Nine status lamps stand in a row on the front of a wafer load port. This panel fills the window in the port's bezel and holds their lenses. Depths count from the bezel's front face.

- Window: 361 × 54 mm, with a rim 2 mm thick. Behind the rim is a pocket of 381 × 69 mm with 5 mm corners, open to the rear.
- Lenses: 21.9 mm across and 3.5 mm long, with a rear flange of 25 × 1.5 mm. They sit 37 mm apart, the fifth in the window's middle, and go in from behind. Their flanges are glued to the panel's rear face, so that a cloth cannot push them in.
- A circuit board with one LED behind each lens has its face 12.4 mm deep. Leave at least 5 mm in front of it.
- Light must leave through the lenses only.
- No load but a cloth; a room at 20 to 30 °C.
- 120 a year, two in each machine.

What shows in the window is a dark strip with nine coloured dots, so the panel must block light itself. Black acrylic does that without paint, and a laser cuts outline and holes in one go. No moulding tool would pay at 120 a year.

The sheet is 380 × 68 mm, which leaves 0.5 mm all round in the pocket. It overlaps the window's rim by 9.5 mm at the ends and 7 mm above and below. That is enough to glue it from behind, with no screws in view.

At 3 mm thick, its rear face is 5 mm deep. With the lenses' flanges, 12.4 - 5 - 1.5 = 5.9 mm remain in front of the board.

Nine holes of 22 mm give the lenses 0.1 mm of play. Their 25 mm flanges cannot pass, so a lens cannot fall out to the front, and its face stands 0.5 mm proud of the panel. Between two holes 15 mm of sheet remain, room for both flanges.

The part in build123d (millimetres):

```python
"""Lamp panel. z = 0 is its front face, which lies 2 mm deep, against the window's rim; z points out to the front."""

from build123d import *

Y = Vector(0, 1, 0)
Z = Vector(0, 0, 1)
HERE = Location()
ORIGIN = Vector(0, 0, 0)
CUT = Mode.SUBTRACT


def point(place, p=ORIGIN):
    return (place * Pos(*p)).position


def heading(place, way):
    return point(place, way) - place.position


def grid(xs, ys, zs):
    """Every point with one of these x, y and z; a single number stands for itself."""
    xs, ys, zs = ([v] if isinstance(v, (int, float)) else v for v in (xs, ys, zs))
    return [Vector(x, y, z) for x in xs for y in ys for z in zs]


def both(half, middle=0):
    return (middle - half, middle + half)


def spaced(count, pitch, middle=0):
    return [middle + (k - (count - 1) / 2) * pitch for k in range(count)]


LAMP_PANEL = (380, 68, 3)
LAMP_ROW, LAMP_D = ("Yellow", "Green", "Blue", "Blue", "Blue", "Green", "Amber", "Red", "Green"), 22
LAMP_X = spaced(len(LAMP_ROW), 37)


def outline(corners, plane):
    """A sketch through corners (u, v) or (u, v, radius)."""
    with BuildSketch(plane) as sketch:
        Polygon(*[c[:2] for c in corners], align=None)
        for u, v, *radius in corners:
            if radius and radius[0]:
                fillet(sketch.vertices().sort_by_distance((u, v, 0))[0], radius[0])
    return sketch.sketch


def prism(corners, span, axis=Z, mode=Mode.ADD, at=HERE):
    """Extrudes corners over a span of the axis; they are (x, y) along Z, (x, z) along Y and (y, z) along X."""
    plane = Plane.XY if axis == Z else Plane.XZ if axis == Y else Plane.YZ
    sketch = outline(corners, Plane(at * Pos(axis * span[0]) * plane.location))
    extrude(sketch, span[1] - span[0], dir=heading(at, axis), mode=mode)


def rect(us, vs, r=0):
    return [(us[0], vs[0], r), (us[1], vs[0], r), (us[1], vs[1], r), (us[0], vs[1], r)]


def centred(w, h, r=0):
    return rect(both(w / 2), both(h / 2), r)


def rods(points, way, d, length, mode=Mode.ADD):
    with Locations(*[Plane(p, z_dir=way).location for p in points]):
        Cylinder(d / 2, length, align=(Align.CENTER, Align.CENTER, Align.MIN), mode=mode)


def drill(points, way, d, depth):
    rods(points, way, d, depth, CUT)


with BuildPart() as panel:
    prism(centred(*LAMP_PANEL[:2], 5), (-LAMP_PANEL[2], 0))
    drill(grid(LAMP_X, 0, 0), -Z, LAMP_D, LAMP_PANEL[2])

result = panel.part
```
